Fixed 2 mm gear pins (hardened, m6) end in moulded bosses of glass-filled nylon. The most heavily loaded pin end pushes sideways with 150 N when the gearbox stalls, and the nylon shouldn't see more than 40 MPa. Each servo has three such pin ends, which makes 90,000 pieces a year.

- Boss: 5.9 mm across; at least 1 mm of nylon must remain all round.
- Depth available from the boss's face: 1.8 mm.
- A steel pinion turns on the pin next to the boss. Its end must rub on metal, not on nylon. The pinion's end lies 0.2 mm from the boss's face, and it needs 0.1 mm of end float.
- The pin is pushed in by hand tools and may have 0.01 mm of play at most.
- The pinion's end is greased.

Bare in the nylon, behind a 0.3 mm lead-in, the pin would press with 150 / (2 × 1.5) = 50 MPa, over the limit. A ring 3.5 mm across bears on 1.25 mm between the lead-in and its own end chamfer. That brings the pressure down to 150 / (3.5 × 1.25) = 34 MPa and leaves 1.2 mm of boss round it.

The ring is 1.9 mm long. 1.8 mm sits in the boss and 0.1 mm stands proud, so the pinion's end meets the ring first and keeps its 0.1 mm of float.

I make it of free-cutting brass, which runs well against greased steel and comes quickly off a bar lathe at 90,000 a year. The bore is reamed to 2 mm H7, which leaves the m6 pin 0.008 mm of play at most. The outside is knurled on the same lathe, to bite into the nylon. The knurl stands 0.1 mm proud of the 3.5 mm, which still leaves 1.1 mm of boss over its crests; the program draws the ring plain. All edges have a 0.25 mm chamfer, which leads the ring into its boss and the pin into the ring. Both ends are alike, so it can't be fitted the wrong way round.

The part in CadQuery (millimetres):

```python
"""Pin bush, drawn without its knurl."""

import cadquery as cq

BREAK = 0.1
PIN_D = 2
BUSH_D = 3.5
BUSH_L = 1.9


def ring_profile(bore, outside, length, edge=BREAK):
    r, big = bore / 2, outside / 2
    return [(r, edge), (r + edge, 0), (big - edge, 0), (big, edge), (big, length - edge), (big - edge, length), (r + edge, length), (r, length - edge)]


BUSH_BLANK = ring_profile(PIN_D, BUSH_D, BUSH_L, 0.25)

result = cq.Workplane("XZ").polyline(BUSH_BLANK).close().revolve(360, (0, 0, 0), (0, 1, 0))
```
